- In a drone's camera gimbal, four motor faces must each be joined to a pair of parallel frame plates. This piece does it in all four places, so 8,000 a year are needed.
- Datum: the motor's axis and its flat face.
- The motor has a 13 mm hollow shaft, which must stay open, and four M3 threads on a 30 mm circle, at 45° to the plates.
- The frame plates' inner faces are 64 mm apart, one on each side of the axis. Each has two 3.4 mm holes, 11 mm to either side of the axis and 3 mm from the motor's face. M3 × 8 screws come through 2.5 mm of plate.
- Motor torque peaks at 0.7 N m. The weight of camera, cage and tilt motor adds a tilting moment of up to 1.7 N m, doubled on a hard landing.

Two flat plates and a flat motor face need a small block with threads in its ends. I saw it from 64 × 6 mm flat bar in 35 mm lengths. The bar's own edges then bear on the frame plates, and no face has to be milled.

The plates' holes lie 3 mm from the motor, which is the middle of a 6 mm bar. An M3 thread there has 1.5 mm of metal on either side, about as thin as I would go. The threads are 7 mm deep for the 5.5 mm of screw that reaches them.

Tilting is taken by screws 22 mm apart in two plates: 3.4 N m on a hard landing is about 77 N a screw, which is little for M3 in 6061.

The middle has a 13 mm hole that continues the hollow shaft, and four 3.4 mm holes for the motor's screws. All holes are drilled in one jig, and the piece is anodised.

CAD program (FreeCAD, mm):

```python
"""Motor seat."""

import math

import FreeCAD as App
import Part
from FreeCAD import Vector

Y = Vector(0, 1, 0)
Z = Vector(0, 0, 1)
SIDES = (1, -1)


def polar(radius, angle):
    return radius * math.cos(math.radians(angle)), radius * math.sin(math.radians(angle))


def ring(radius, count, first=0):
    return [polar(radius, first + 360 * k / count) for k in range(count)]


def slope(angle):
    return math.tan(math.radians(angle))


PITCH = {2.5: 0.45, 3: 0.5, 4: 0.7, 6: 1, 8: 1.25}
CLEAR = {2.5: 2.9, 3: 3.4, 4: 4.5}
COUNTERSINK_M3 = 6.72
GM_BORE = 13
GM_SCREWS = ring(15, 4, 45)
SEAT_L = 64
SEAT_W = 35
SEAT_T = 6
SEAT_SCREW = 11


def hole(at, along, d, depth, kind="drill"):
    """A hole of a drill jig: drill, sunk (for a countersunk M3), ream, tap (through) or blind (tapped)."""
    return {"at": Vector(at), "along": Vector(along), "d": d, "depth": depth, "kind": kind}


def bore(piece, holes):
    """Cuts the holes out of the piece that is being built."""
    for h in holes:
        at, along = h["at"], h["along"]
        piece = piece.cut(Part.makeCylinder(h["d"] / 2, h["depth"], at, along))
        if h["kind"] == "sunk":
            piece = piece.cut(Part.makeCone(COUNTERSINK_M3 / 2, 0, COUNTERSINK_M3 / 2, at, along))
        if h["kind"] == "blind":
            core, deep = (h["d"] - PITCH[h["d"]]) / 2, h["depth"] + 3 * PITCH[h["d"]]
            piece = piece.cut(Part.makeCylinder(core, deep, at, along))
            piece = piece.cut(Part.makeCone(core, 0, core * slope(31), at + along * deep, along))
    return piece.removeSplitter()


def edge_holes(half_length, half_pitch):
    return [hole((x * half_pitch, s * half_length, SEAT_T / 2), Y * -s, 3, 7, "blind") for s in SIDES for x in SIDES]


MOTOR_FACE_HOLES = [hole((0, 0, SEAT_T), -Z, GM_BORE, SEAT_T + 1), *[hole((x, y, SEAT_T), -Z, CLEAR[3], SEAT_T + 1) for x, y in GM_SCREWS]]
MOTOR_SEAT_HOLES = MOTOR_FACE_HOLES + edge_holes(SEAT_L / 2, SEAT_SCREW)
holes = MOTOR_SEAT_HOLES

part = Part.makeBox(SEAT_W, SEAT_L, SEAT_T, Vector(-SEAT_W / 2, -SEAT_L / 2, 0))

result = bore(part, holes)
Part.show(result)
```
